A drone motor's 12 mm shaft, with a 0.5 mm chamfer on its end, runs in two bearings whose inner rings must be clamped as one stack. This piece fills the 21 mm between them, measured from the lower ring's upper face. The inner rings are 17.1 mm outside, with seals beyond. During assembly it stands loose in a fixed sleeve of 25 mm bore, which holds the outer rings 21 mm apart and can sit 0.05 mm off the shaft's axis, and the shaft is then pressed down through the upper ring, with this piece backing that ring from below. Later a screw in the shaft's end clamps the stack, which also carries 350 N of lift. It turns with the shaft at up to 3,700 rpm and mustn't touch the sleeve. 800 are needed each year.

Before the shaft arrives nothing centres this piece, and a shaft that met its edge would jam. So it gets a collar, 24.4 mm across and 2 mm thick, that keeps it in line inside the 25 mm sleeve to 0.3 mm. The bore has only 0.1 mm of room round the shaft, so the chamfer on the shaft's end pushes the piece over the rest of the way.

Once the shaft is through, the piece can still sit 0.1 mm off its axis and the sleeve 0.05 mm, so a 24.6 mm collar might run only 0.05 mm clear. A drilled bore 0.1 mm over size would use that up, and the collar would rub. At 24.4 mm the collar keeps 0.15 mm, or 0.1 mm with such a bore. The piece then lies at most 0.35 mm off the shaft's axis beforehand, and chamfer and bore together catch 0.6 mm.

The body is 16 mm outside, within the 17.1 mm rings, so it presses on the rings and never on the seals. A 12.2 mm bore lets the shaft slide through.

The section is 84 mm². The 350 N of lift is 4 MPa on it, and even ten times that force would be 42 MPa, so 6061-T6 leaves room for the screw's clamping force.

I drill and turn it from bar, part it off and face it to 21 mm in a collet. Square ends keep the two rings parallel when the screw is tightened. The length must match the sleeve's within 0.02 mm: if this piece were shorter, the screw would press the balls hard against their races.

CAD program (CadQuery, mm):

```python
"""Inner spacer. It backs the upper inner ring while the shaft is pressed in; its collar keeps it in line until then."""

import cadquery as cq

SHAFT_D = 12
BEARING_W = 8
BEARING_AT = (7, 36)
CAP_NOSE = 16

SPACER_L = BEARING_AT[1] - BEARING_AT[0] - BEARING_W
# A half section (radius, z), ready to revolve about z.
INNER_SPACER_SECTION = [
    (SHAFT_D / 2 + 0.1, 0),
    (CAP_NOSE / 2, 0),
    (CAP_NOSE / 2, 3),
    (12.2, 3),
    (12.2, 5),
    (CAP_NOSE / 2, 5),
    (CAP_NOSE / 2, SPACER_L),
    (SHAFT_D / 2 + 0.1, SPACER_L),
]

result = (
    cq.Workplane("XZ")
    .polyline(INNER_SPACER_SECTION)
    .close()
    .revolve(360, (0, 0, 0), (0, 1, 0))
)
```
